A gripper's claw hangs on this crank, which a plate pushes open and springs close. Origin: crank pivot, fully open; x outward, z off the bark; millimetres.

- It turns 83 degrees on a 2.5 pin between legs 10.4 apart.
- The flat plate, 29 across, is centred at x -27 and travels 30 along z. Four cranks share it, at right angles.
- The claw's 2.5 pin lies 14 from the pivot, 52 degrees below x. Its ears, radius 3.6, lie 3.2 to 5 either side of the middle plane and swing from 31 to 73 degrees above x.
- Spiral springs sit round both pins: 4.2 wide, radius 6.8, 40 to 54 N mm at the pivot; 3.4 wide, radius 5.6, 35 to 45 N mm at the claw. Their inner ends hook into the crank, and both must stay wound before assembly. The pivot spring's outer leg, 19 long, bears on the hub's skirt, on a slope from x -4.5, z 14 to x -3, z 21; the claw spring's, 11 long, bears on the claw, on a ramp 26 degrees steeper than the claw, through a point 12 along it from the pin and 0.6 below its middle line.
- The claw pulls 16.6 N, or 8.3 N sideways 78 beyond its pin.
- Dusty, dry; 80 a year.

The plate's travel sets the finger. At 22.5 long, dropped 35 degrees when open, it turns 83 degrees into 29.6 mm. Its arm is 18.4 open and 15.1 shut, so the spring's 54 and 40 N mm ask nearly the same push, 2.9 and 2.7 N. The finger narrows from 6 to 3.6 at its tip, because four full-width fingers would touch under the plate.

The sideways load puts 8.3 × 78 = 647 N mm on the claw's joint. Boss, link and barrel are therefore 10 wide over all, like the claw; the spring rooms leave cheeks 5.6 thick at the pivot and 4.3 in the barrel, or 2.3 round the claw's pin, where the ears swing. The barrel is cut back where the ears swing, and the faces left there stop the claw at both ends.

Each spring has a room beside a solid cheek, and a slotted arbor for its hooked end. Two ledges hold the springs wound until the pins are in.

The crank is powder printed in PA12 on its side, since rooms and slots open sideways. Both pin holes are reamed to 2.48, so the grooved pins bite.

CAD program (FreeCAD, mm):

```python
"""Crank."""

from math import acos, cos, degrees, radians, sin
import FreeCAD as App
import Part
from FreeCAD import Vector

PIN_TIGHT = 2.48
LEAD = 0.3  # lead-in chamfer
HUB_DIAGONAL = 24
SKIRT_Z = 35
PIVOT_A = (27, 21)  # the crank pivot, from the gripper's axis and sole, as are the hub's two sizes above
CRANK_AB, CRANK_LEAN, CRANK_W, CRANK_LINK, CRANK_BOSS_R = 14, 38, 6, 5.2, 5
FINGER_L, FINGER_DROP, FINGER_R, FINGER_TIP_W = 22.5, 35, 1.5, 3.6  # so dropped that both ends of the stroke ask the same force
CRANK_SWING, CLAW_RISE, CLAW_YIELD = 83, 31, 42
CLAW_W = 10
CLAW_T = 6.4
EAR_R = 3.6
EAR_L = 9
CHEEK_A, CHEEK_B, ROOM_A, ROOM_B, BARREL_R = 0.6, -0.7, 7.1, 5.7, 6.8  # spring rooms beside the crank's cheeks
SPIRAL_A = dict(width=4.2, thick=0.3, arbor=3.85, pitch=0.44, halves=11, leg=19, torque=40)
SPIRAL_B = dict(width=3.4, thick=0.3, arbor=3.6, pitch=0.42, halves=7, leg=11, torque=35)
HOOK_R = 2.4
HOOK_WRAP = 150
TANG_BEND = 4.5
TANG_SLOT = 0.7
LEDGE_L, LEDGE_TURN = 8, 4  # ledges of the crank hold both spirals wound, just beyond their working range, until the pins are in
SKIRT_SEAT = (1.5, 7)  # slope on the skirt, on which the leg of spiral A bears
LEG_SEAT, LEG_RAMP = (12, -0.6), 26  # the ramp in the claw that picks up the leg of spiral B


def polar(length, angle, start=(0, 0)):
    return (start[0] + length * cos(radians(angle)), start[1] + length * sin(radians(angle)))


def turned(point, angle, shift=(0, 0)):
    x, y = point
    return (shift[0] + x * cos(radians(angle)) - y * sin(radians(angle)), shift[1] + x * sin(radians(angle)) + y * cos(radians(angle)))


def prism(points, y, depth, at=(0, 0)):
    """A prism on an outline in x and z; it grows from y toward -y."""
    corners = [Vector(at[0] + x, y, at[1] + z) for x, z in points]
    return Part.Face(Part.makePolygon(corners + corners[:1])).extrude(Vector(0, -depth, 0))


def disc(radius, y, depth, at=(0, 0)):
    """A cylinder about a point in x and z; it reaches from y toward -y."""
    return Part.makeCylinder(radius, depth, Vector(at[0], y - depth, at[1]), Vector(0, 1, 0))


def hole(part, at, along, d, depth, lead=0):
    """Cuts a hole into the part, with a lead-in at its mouth."""
    drill = Part.makeCylinder(d / 2, depth, at, along)
    if lead:
        drill = drill.fuse(Part.makeCone(d / 2 + lead, d / 2, lead, at, along))
    return part.cut(drill)


PIVOT_B = polar(CRANK_AB, CRANK_LEAN - 90)
FINGER_TIP = polar(FINGER_L, 180 + FINGER_DROP)


def spiral_moves(spec, hand, last):
    """A spiral from the tip of its tang outward, as (length, 0) feeds and (radius, angle) bends; hand 1 winds anticlockwise."""
    first, bend = spec["arbor"] + TANG_SLOT / 2, TANG_BEND * spec["thick"]
    turn = acos((HOOK_R - bend) / (first - bend))
    moves = [(HOOK_R, hand * HOOK_WRAP), ((first - bend) * sin(turn), 0), (bend, hand * degrees(turn))]
    moves += [(first + k * spec["pitch"] / 2, hand * 180) for k in range(spec["halves"])]
    return moves + [(first + spec["halves"] * spec["pitch"] / 2, hand * last), (spec["leg"], 0)]


def strip_ends(moves):
    """Place and heading at the tang's tip, and after each move."""
    (_, wrap), _, (_, turn) = moves[:3]
    tip = 90 - wrap - turn
    ends = [(polar(HOOK_R, tip), tip + (90 if wrap > 0 else -90))]
    for size, angle in moves:
        at, heading = ends[-1]
        left = 90 if angle > 0 else -90
        ends.append((polar(size, heading + angle - left, polar(size, heading + left, at)) if angle else polar(size, heading, at), heading + angle))
    return ends


def strip_outline(moves, margin, y):
    """Closed wire at y that runs round the strip at a margin, with round ends."""
    def arc(*points):
        return Part.Arc(*[Vector(x, y, z) for x, z in points]).toShape()

    def cap(at, outward):
        return arc(*[polar(margin, outward + a, at) for a in (90, 0, -90)])

    def flank(turn):
        edges = []
        for (size, angle), (at, heading), (to, leaving) in zip(moves, ends, ends[1:]):
            start, end = polar(margin, heading + turn, at), polar(margin, leaving + turn, to)
            if angle:
                left = 90 if angle > 0 else -90
                radius = size - margin if turn == left else size + margin
                middle = polar(radius, heading + angle / 2 - left, polar(size, heading + left, at))
                edges.append(arc(start, middle, end))
            else:
                edges.append(Part.LineSegment(Vector(start[0], y, start[1]), Vector(end[0], y, end[1])).toShape())
        return edges

    ends = strip_ends(moves)
    (tip, first), (tail, last) = ends[0], ends[-1]
    return Part.Wire(flank(90) + [cap(tail, last)] + flank(-90)[::-1] + [cap(tip, first + 180)])


def wound(spec, hand, gap, low, high):
    """The spiral whose last bend, between low and high, brings the tip of its leg to its seat."""
    for _ in range(30):
        last = (low + high) / 2
        low, high = (last, high) if gap(strip_ends(spiral_moves(spec, hand, last))[-1][0]) < 0 else (low, last)
    return spiral_moves(spec, hand, round(last, 1))


def crank_spiral(shut):
    """Spiral A in the crank's frame; its leg bears on the hub's skirt."""
    gap = lambda r, z: r - SPIRAL_A["thick"] / 2 - HUB_DIAGONAL + SKIRT_SEAT[0] * (1 - (z - SKIRT_Z) / SKIRT_SEAT[1])
    return wound(SPIRAL_A, -1, lambda tip: gap(*turned(tip, -shut, PIVOT_A)), 90 - shut, 120 - shut)


def claw_spiral(yielded):
    """Spiral B about joint B, in the crank's frame; its leg bears on the claw."""
    ramp = turned(LEG_SEAT, -LEG_RAMP)[1] + SPIRAL_B["thick"] / 2
    return wound(SPIRAL_B, 1, lambda tip: turned(tip, -CLAW_RISE - yielded - LEG_RAMP)[1] - ramp, 30 + yielded, 80 + yielded)


def ledge(spec, hand, moves):
    """Root and end of the line on which a spiral's leg lies."""
    at, heading = strip_ends(moves)[-2]
    root = polar(spec["thick"] / 2, heading - hand * 90, at)
    return root, polar(LEDGE_L, heading, root)


def arbor(spec, hand, y, depth, at):
    """Its slot follows the tang and its hook."""
    slot = Part.Face(strip_outline(spiral_moves(spec, hand, 0)[:3], TANG_SLOT / 2, y)).extrude(Vector(0, -depth, 0))
    return disc(spec["arbor"] - 0.02, y, depth, at).cut(slot.translated(Vector(at[0], 0, at[1])))


half, wide, (tip_x, tip_z), (bx, bz) = CRANK_W / 2, CLAW_W / 2, FINGER_TIP, PIVOT_B
ledge_a, ledge_b = ledge(SPIRAL_A, -1, crank_spiral(CRANK_SWING + LEDGE_TURN)), ledge(SPIRAL_B, 1, claw_spiral(-LEDGE_TURN))

crank = prism([(tip_x, tip_z + 1), (tip_x, tip_z - FINGER_R), (bx, bz - CLAW_T / 2), (0, 0), ledge_a[1], (-11, tip_z + 1)], half, CRANK_W)
crank = crank.fuse(disc(FINGER_R, half, CRANK_W, FINGER_TIP)).removeSplitter()

# The four fingers taper to pass each other under the plate
for hand in (-1, 1):
    taper = [(tip_x - 2, hand * FINGER_TIP_W / 2), (tip_x + 1, hand * FINGER_TIP_W / 2), (tip_x + 7, hand * half), (tip_x - 2, hand * half)]
    corners = [Vector(x, y, 0) for x, y in taper]
    crank = crank.cut(Part.Face(Part.makePolygon(corners + corners[:1])).extrude(Vector(0, 0, -2 * CRANK_AB)))

# Boss, link, gusset and barrel are as wide as the claw, whose sideways load they carry
link = [(-CRANK_AB / 2, -CRANK_LINK / 2), (CRANK_AB / 2, -CRANK_LINK / 2), (CRANK_AB / 2, CRANK_LINK / 2), (-CRANK_AB / 2, CRANK_LINK / 2)]
crank = crank.multiFuse([
    disc(CRANK_BOSS_R, wide, CLAW_W),
    prism([turned(p, CRANK_LEAN - 90, (bx / 2, bz / 2)) for p in link], wide, CLAW_W),
    prism([(0, 0), ledge_a[1], (ledge_a[1][0], ledge_a[1][1] - 2), PIVOT_B], wide, CLAW_W),
    disc(BARREL_R, wide, CLAW_W, PIVOT_B),
]).removeSplitter()
crank = crank.cut(disc(ROOM_A, wide, wide - CHEEK_A))
crank = crank.cut(prism([(0, 0), (ledge_a[1][0], 0), ledge_a[1], ledge_a[0]], wide, wide - CHEEK_A))

# Room for spiral B, and the window in which its leg swings
crank = crank.cut(disc(ROOM_B, wide, wide - CHEEK_B, PIVOT_B))
crank = crank.cut(prism([(0, 0), *ledge_b, polar(EAR_L, CLAW_RISE + LEG_RAMP)], wide, wide - CHEEK_B, PIVOT_B))

# Beside the barrel the claw's ears swing between two faces, which stop joint B
swing = [turned((x, -EAR_R), CLAW_RISE) for x in (0, EAR_L)] + [turned((x, EAR_R), CLAW_RISE + CLAW_YIELD) for x in (EAR_L, 0)] + [(0, 0)]
for y in (wide, -half):
    crank = crank.cut(disc(EAR_R + 0.3, y, wide - half, PIVOT_B))
    crank = crank.cut(prism(swing, y, wide - half, PIVOT_B))
crank = crank.removeSplitter()

for (x, z), spec, hand, cheek, end in (((0, 0), SPIRAL_A, -1, CHEEK_A, wide), (PIVOT_B, SPIRAL_B, 1, CHEEK_B, half)):
    crank = crank.fuse(arbor(spec, hand, end, end - cheek, (x, z))).removeSplitter()
    crank = hole(crank, Vector(x, -end, z), Vector(0, 1, 0), PIN_TIGHT, 2 * end, LEAD)

result = crank.removeSplitter()
Part.show(result)
```
